- Hinge axle for the gate of a dog-leash clip, fitted through gate and frame when these are in place.
- Datum: the point where the hinge axis crosses the gate's axis.
- Gate: round aluminium bar, 6.6 mm across, with a 4.7 mm bore, a 3 mm slot in the middle and a 2.1 mm cross hole.
- Frame: a 2.85 mm tongue in that slot, also with a 2.1 mm hole.
- The gate swings 46° thousands of times and must not be pinched.
- Load across the axle: about 0.7 kN at the clip's breaking load.
- Fingers touch both ends; rain and salt reach it.
- 200,000 a year.

The tongue loads the rivet in double shear. A 2.05 mm shank has 3.3 mm² per face, so 0.7 kN gives 700/6.6 = 106 MPa. The gate's bore leaves the shank unsupported for 0.9 mm on each side of the tongue, so it also bends, which is harder on it than the shear; a pull test must confirm it. The 0.05 mm of play in the holes lets the gate swing.

Stainless 304 resists salt and is soft enough to form. One head is cold-headed; the other is set after fitting, against a stop, so that the slot isn't squeezed onto the tongue.

Both heads are 2.7 mm across and domed, standing 0.6 mm above the round bar. Their undersides follow the bar's curve, so they bed all round the hole, and their rims stand only 0.1 to 0.4 mm above the bar where fingers pass. Over the heads the set rivet is 7.8 mm long.

The part in FreeCAD (millimetres):

```python
"""Hinge rivet. As set, with both heads bedded on the round gate."""

import FreeCAD as App
import Part
from FreeCAD import Vector

GATE_D = 6.6
RIVET_HEAD_D = 2.7
RIVET_D = 2.05
RIVET_HEAD_H = 0.6

crown, rim = (0, GATE_D / 2 + RIVET_HEAD_H), (RIVET_HEAD_D / 2, GATE_D / 2 + RIVET_HEAD_H / 6)

# The domed head is a sphere centred on the rivet axis
dome_h = crown[1] - rim[1]
dome_r = (rim[0] ** 2 + dome_h**2) / (2 * dome_h)
dome = Part.makeSphere(dome_r, Vector(0, 0, crown[1] - dome_r))

gate = Part.makeCylinder(GATE_D / 2, GATE_D, Vector(0, -GATE_D / 2, 0), Vector(0, 1, 0))
shank_h = GATE_D + RIVET_HEAD_H / 3
shank = Part.makeCylinder(RIVET_D / 2, shank_h, Vector(0, 0, -shank_h / 2))

head = Part.makeCylinder(RIVET_HEAD_D / 2, GATE_D).common(dome).cut(gate)
rivet = shank.multiFuse([head, head.mirror(Vector(0, 0, 0), Vector(0, 0, 1))]).removeSplitter()

result = rivet
Part.show(result)
```
